- Seven of these hold a brittle window plate up against the rim of a plastic cap, squeezing a seal between them by 0.35 mm.
- Heights are from the joint between cap and window (mm).
- Cap: notch 2 deep in its side; above a flange 3 thick, a seat 25.2 long and 3.8 deep, its corners rounded 2.2, runs up to 11.1. An M3 thread lies at height 7, mid-length, square to the side; the screw is countersunk, head 5.6.
- Window: a lip 2 thick below the joint, in a notch 25.6 long. The notch is 2 deep at the lip and 4.1 deep beneath it.
- Load: up to 90 N, pushing the window away from the cap, for years.
- Six sit in the cap's two flat flanks, the seventh in its rounded end, radius 160. Another part lies 0.2 from one flank, so nothing may stand out there.
- Dilute ammonia and peroxide, 15 to 60 °C.
- 840 a year.

A C-shaped hook carries the seal's force straight from window to cap. The jaw rests on the flange and the toe lies under the lip, 5 mm apart, so the screw only keeps the clip in its seat.

I mill it from PEEK bar, which stands the liquid and won't chip the window. It takes two set-ups: jaw and toe in one, the countersink in the other.

The clip is 25 mm long. The web is 1.8 mm thick and sits inside the 2 mm notch. In the cap's rounded end its flat back stands out 0.5 mm at the clip's two ends, but no other part is close there. With 90 N acting 1.8 mm from the web's middle, bending is 162 / 13.5 = 12 MPa; tension adds 2. That is low enough for a lasting load on PEEK. The toe is 1.5 mm thick.

Jaw and toe are 3.8 mm deep, which puts 1.8 mm of toe under the lip. A 0.4 mm chamfer on the toe exceeds the seal's 0.35 mm squeeze, so drawing in the screw lifts the window into place.

The model, in build123d:

```python
"""Resonator clip. Its jaw sits in the cap. As the screw draws it in, the toe's lead-in lifts the window onto the seal. It is drawn lying with its back up: y is the height from the joint, and z points out of the cap's side"""

from build123d import *

M3_HEAD = (5.6, 6.3, 3.4)
CLIP_L, CLIP_T, CLIP_WEB, CLIP_R, CLIP_LEAD = 25, 3.8, 1.8, 2.2, 0.4
TOE_H, RESONATOR_LIP, FLANGE_H, JAW_H = 1.5, 2, 3, 8  # from the clip's lower edge upward
CLIP_SCREW_Y = FLANGE_H + JAW_H / 2


def strip(width, y0, y1, r):
    """A rounded rectangle, symmetric about y."""
    with BuildSketch() as s:
        with Locations((0, (y0 + y1) / 2)):
            RectangleRounded(width, y1 - y0, r)
    return s.sketch


def clip_outline(grow=0):
    return strip(CLIP_L + 2 * grow, -RESONATOR_LIP - TOE_H, FLANGE_H + JAW_H + grow, CLIP_R)


def jaw_outline(grow=0):
    return strip(CLIP_L + 2 * grow, FLANGE_H, FLANGE_H + JAW_H + grow, CLIP_R)


def toe_outline():
    with BuildSketch() as s:
        add(clip_outline())
        split(bisect_by=Plane.XZ.offset(RESONATOR_LIP))
    return s.sketch


def countersunk(head):
    CounterSinkHole(head[2] / 2, head[1] / 2, counter_sink_angle=90)


with BuildPart() as p:
    extrude(clip_outline(), -CLIP_WEB)
    extrude(jaw_outline(), -CLIP_T)
    extrude(toe_outline(), -CLIP_T)
    chamfer(p.edges().group_by(Axis.Z)[0], CLIP_LEAD)
    with Locations((0, CLIP_SCREW_Y)):
        countersunk(M3_HEAD)

result = p.part
```
